After a fine adjustment, a steel M6 × 0.5 screw in a precision stage has to stay where it was set. This part jams it.

Datum: the floor of a round recess in the aluminium frame, square to the screw.

1. The recess is 13 mm across and 3.3 mm deep.
2. The screw stands 2 mm above the floor, with a 2.5 mm key socket in its end that must stay accessible during locking.
3. A dust plug fits over it later, hollow to 11.9 mm across and 2.3 mm high.
4. The screw carries 200 N steadily. Locking must not gall its thread.
5. The air is dry, and the joint is undone only for repair.

Quantity: 400 a year, two per stage.

The recess decides the size. A usual 10 mm hexagon is 11.5 mm over its corners, and would leave 0.7 mm all round for a spanner. With 8 mm across flats the corners measure 9.2 mm, and a box spanner gets 1.9 mm of room. A key passes through the spanner to hold the screw.

A thickness of 2 mm makes the nut flush with the screw's end, gives four turns of the 0.5 mm thread and stays 0.3 mm under the plug.

Brass doesn't gall on the steel screw and cuts freely. The nut is turned from hexagon bar, so the flats need no milling. Thread and bearing face come from one chucking, so that the nut seats squarely and doesn't push the screw aside. The outer corners are bevelled at 30° to lead the spanner on.

CAD program (CadQuery, mm):

```python
"""Lock nut. Jams the preload screw: a box spanner turns it, while a hexagon key through the spanner holds the screw."""

import math
import cadquery as cq

M6_FINE = (6, 0.5)
NUT_AF, NUT_T, NUT_BEVEL = 8, 2, math.tan(math.radians(30))   # takes a box spanner of 8


def section(*points):
    """Half of a round piece's section, as (radius, z)."""
    return cq.Workplane("XZ").polyline(points).close()


r, corner = NUT_AF / 2, NUT_AF / math.sqrt(3)
bevel = section(
    (r, NUT_T), (corner + 1, NUT_T), (corner + 1, NUT_T - (corner + 1 - r) * NUT_BEVEL)
).revolve(360, (0, 0, 0), (0, 1, 0))

nut = (
    cq.Workplane("XY")
    .polygon(6, 2 * corner)
    .extrude(NUT_T)
    .cut(bevel)
    .faces(">Z")
    .workplane(origin=(0, 0, NUT_T))
    .hole(M6_FINE[0])
)

result = nut
```
